- Closes the belly hatch of a toy quadcopter, and guides and holds its plug-in battery.
- Datum, mm: x from the centreline, y aft of the nose, z above the floor.
- Foam hatch: belly face z 15; half width 17.3 from y 63.5 to 104, narrowing to 9 at y 113.
- Screw bosses end at z 15: (±14.8, 71), (6.4, 106.7); 1.4 mm screws.
- Battery, pushed up from below: 22.6 x 37.6, corners 2, centred at (0, 84), top at z 18.6 when home. Its plug stands 8.1 above that and enters a socket at z 22; it must be lined up before they meet. A gate mark sits mid-way on the rear wall.
- Its latch arms reach x ±14.7, y 80.5 to 101. Their barbs reach x ±15.75, y 81 to 83.5, underside z 15.3. A child may tug with 10 N.
- Power button: axis (0, 108.4), cap 3.5, collar 4.5.
- Keep below z 22.
- Quantity: 200,000 a year.

A thin, tough cover that survives tugging suits PP, injection moulded between two halves with no slides.

The flange is 0.8 mm thick and laps the hatch by 1 mm. Round the battery a well rises from z 10, with 0.25 mm of play a side and a flared mouth. It holds the battery for about 4 mm before the plug reaches its socket. A shallow groove clears the gate mark. At each end a ledge reaches 2 mm over the battery and stops it.

The latch openings are 14.95 mm from the centreline, so each barb reaches 0.8 mm over the flange. A rib 2.4 mm high runs round each catch and stiffens that edge against the tug. The openings lie aft of the battery's middle, like the latches, so it can't go in backwards.

A short guide round the button's hole keeps its collar upright. The third screw sits off centre, clear of the button.

CAD program (build123d, mm):

```python
"""Belly cover."""

import functools
from math import radians, tan
from build123d import *

BELLY_Z = 15
DRAFT = 0.6
SHUT_OFF = 4
SCREW_HOLE = 1.7
COVER_SCREWS = [(-14.8, 71), (14.8, 71), (6.4, 106.7)]  # the cover fits one way only
CELL_W, CELL_L, CELL_T, CELL_Y = 20, 35, 7, 84
CELL_PLAY, CELL_SWELL = 0.5, 0.6  # on each side, for the pouch's tolerance, and over it
PACK_Z, PACK_WALL, PACK_R, PACK_PLAY, PACK_LEAD = 9.6, 0.7, 2, 0.25, 0.5
PACK_W, PACK_L = [size + 2 * (CELL_PLAY + PACK_WALL + 0.1) for size in (CELL_W, CELL_L)]
LID_Z = PACK_Z + PACK_WALL + CELL_T + CELL_SWELL
PACK_TOP = LID_Z + PACK_WALL
LATCH_YS = (80.5, 101)
LATCH_T = 1.8
LATCH_GAP = 1.6
LATCH_X = PACK_W / 2 + LATCH_GAP + LATCH_T
HATCH = [((17.3, 63.5), 3), ((17.3, 104), 3), ((9, 113), 3)]
COVER_T, COVER_LAP = 0.8, 1
COVER_Z = BELLY_Z - COVER_T
WELL_Z, WELL_WALL, STOP_L = 10, 0.9, 3.2  # the well guides the battery for 4 before the plug meets its socket
GROOVE_W, GROOVE_DEPTH = 3.6, 0.5  # in the well's rear wall, for the mark of the battery case's gate
CATCH_RIB = (17, 24.4, 2.4)  # reach, length and height of the rib that runs from the well round each catch
BUTTON = (0, 108.4)
BUTTON_D = 3.5
BUTTON_COLLAR = 4.5
BUTTON_PLAY = 0.25
GUIDE_H = 2.2
ON_BASE = (Align.CENTER, Align.CENTER, Align.MIN)


def outline(corners, z=0, mirrored=True):
    """A plan with rounded corners at height z; the right half mirrors the left."""
    if mirrored:
        corners = corners + [((-x, y), r) for (x, y), r in reversed(corners) if x]
    with BuildSketch(Plane.XY.offset(z)) as plan:
        Polygon(*[p for p, _ in corners], align=None)
        for p, r in corners:
            fillet(plan.vertices().sort_by_distance((*p, 0))[0], r)
    return plan.sketch


def drafted(plan, height, angle=DRAFT):
    """A level plan raised by height, or lowered if that is negative, with sides that lean in by angle."""
    way = (0, 0, 1 if height > 0 else -1)
    with BuildPart() as prism:
        extrude(plan, abs(height), dir=way)
        draft(prism.faces().filter_by(lambda f: abs(f.normal_at().Z) < 0.5), Plane(origin=plan.faces()[0].center(), z_dir=way), angle)
    return prism.part


def slope(degrees):
    return tan(radians(degrees))


def pack_plan(z, grow=0):
    """The battery case from above."""
    with BuildSketch(Plane((0, CELL_Y, z))) as plan:
        RectangleRounded(PACK_W + 2 * grow, PACK_L + 2 * grow, max(PACK_R + grow, 0.3))
    return plan.sketch


def well_groove(z, grow=0):
    with BuildSketch(Plane((0, CELL_Y + PACK_L / 2 + PACK_PLAY, z))) as plan:
        RectangleRounded(GROOVE_W + 2 * grow, 2 * (GROOVE_DEPTH + grow), 0.3 + grow)
    return plan.sketch


def well_hollow():
    """The room that the battery slides into, with its flared mouth, and the gaps for its latches, which let it in one way only."""
    (tip, root), play = LATCH_YS, PACK_PLAY + (PACK_TOP - WELL_Z) * slope(DRAFT) / 2
    with BuildPart() as hollow:
        add([drafted(plan, PACK_TOP - WELL_Z) for plan in (pack_plan(WELL_Z, play), well_groove(WELL_Z, 0.1))])
        loft([pack_plan(WELL_Z, play + PACK_LEAD), pack_plan(WELL_Z + 2 * PACK_LEAD, play - 0.05)], ruled=True)
        with BuildSketch(Plane((0, (tip + root) / 2, WELL_Z))):
            Rectangle(2 * LATCH_X - 1, root - tip + 4 * PACK_LEAD)
        extrude(amount=PACK_TOP - WELL_Z, taper=SHUT_OFF - 1)
        with BuildSketch(Plane((0, (tip + root) / 2, COVER_Z))):
            RectangleRounded(2 * (LATCH_X + PACK_PLAY), root - tip + 2 * PACK_LEAD, 0.8)
        extrude(amount=COVER_T)
    return hollow.part


@functools.cache
def make_belly_cover():
    rib_x, rib_l, rib_h = CATCH_RIB
    with BuildPart() as cover:
        with BuildSketch(Plane.XY.offset(COVER_Z)):
            add(outline(HATCH))
            offset(amount=COVER_LAP)
        extrude(amount=COVER_T)
        chamfer(cover.faces().sort_by(Axis.Z)[0].edges(), 0.3)
        add([drafted(plan, z - BELLY_Z) for plan in (pack_plan(BELLY_Z, PACK_PLAY + WELL_WALL + 0.05), well_groove(BELLY_Z, WELL_WALL)) for z in (WELL_Z, PACK_TOP)])
        with BuildSketch(Plane.XY.offset(PACK_TOP)):  # the battery stops on a ledge at each end
            add(pack_plan(0, PACK_PLAY + WELL_WALL))
            with Locations((0, CELL_Y)):
                Rectangle(2 * PACK_W, PACK_L + 2 * (PACK_PLAY + WELL_WALL - STOP_L), mode=Mode.SUBTRACT)
        extrude(amount=COVER_T)
        with BuildSketch(Plane((0, sum(LATCH_YS) / 2, BELLY_Z))):
            RectangleRounded(2 * rib_x, rib_l, 1.8)
            RectangleRounded(2 * (rib_x - COVER_T), rib_l - 2 * COVER_T, 1.8 - COVER_T, mode=Mode.SUBTRACT)
        extrude(amount=rib_h)
        with Locations((*BUTTON, BELLY_Z)):
            Cone(BUTTON_COLLAR / 2 + COVER_T + 0.2, BUTTON_COLLAR / 2 + COVER_T + 0.15, GUIDE_H, align=ON_BASE)
            Cone((BUTTON_COLLAR + BUTTON_PLAY) / 2, (BUTTON_COLLAR + BUTTON_PLAY) / 2 + 0.04, GUIDE_H, align=ON_BASE, mode=Mode.SUBTRACT)
            Hole((BUTTON_D + BUTTON_PLAY) / 2, COVER_T)
        add(well_hollow(), mode=Mode.SUBTRACT)
        with Locations(*[(*p, BELLY_Z) for p in COVER_SCREWS]):
            Hole(SCREW_HOLE / 2, COVER_T)
    return cover.part


result = make_belly_cover()
```
